Design the rear support of a treadmill's handrail. It stands on the side of the deck and tilts with it. y is forward from the deck's datum, z up from the floor, in mm.

- Foot: a plate on the deck's side at y 410, from z 76 to 164. The post's inner flank lies against it, and two 6 mm cheeks, welded to plate and post from z 95 to 164, tie the post's front and rear flanks to it.
- Top: the handrail's steel bar rests on it at y 630, z 1167. The rail's top is at z 1217.
- Loads, not together: 500 N sideways at the rail's top; 2.0 kN down on the post's top.
- A floor beam lies below, its top at z 40. At least 50 mm must stay open above it for toes, under a 3 mm rubber end plug.
- Hands, sweat and disinfectant touch it daily.
- 120 a year.

Foot and rail are 220 mm apart along the deck, so the post has to step forward on its way up. One tube with two 45 degree bends does this without a joint. Stainless 304 needs no paint that hands and disinfectant would wear.

Sideways load decides the section. At the plate's upper edge the lever is 1,053 mm, so 500 N gives 527 N m. A 48 x 3 tube has a section modulus of 4,490 mm³ and sees 117 MPa, a little over half its yield. The 2.0 kN downward, 220 mm off the foot, gives about 103 MPa in bending and compression.

The bends have a radius of 150 mm, about three diameters, which a mandrel bender makes without wrinkles. They leave 187 mm straight between them for the clamp. The tube ends at z 95: with its plug, 52 mm stay open over the beam.

The part in build123d (millimetres):

```python
"""Rear post."""

from build123d import *

POST_W = 48
REAR_POST_T = 3
RAIL_TOP = 1217
RAIL_H = 42
BAR_Z = RAIL_TOP - RAIL_H - 8
REAR_POST, REAR_POST_R = [(410, 95), (410, 710), (630, 930), (630, BAR_Z)], 150  # its end stays 50 over the floor beam: the toe gap of ISO 13854
d = POST_W
wall = REAR_POST_T
corners = [(0, y, z) for y, z in REAR_POST]
r = REAR_POST_R

with BuildPart() as part:
    with BuildLine() as path:
        FilletPolyline(*corners, radius=r)
    with BuildSketch(Plane(corners[0], z_dir=Vector(corners[1]) - Vector(corners[0]))):
        Circle(d / 2)
        Circle(d / 2 - wall, mode=Mode.SUBTRACT)
    sweep(path=path.wire())

result = part.part
```
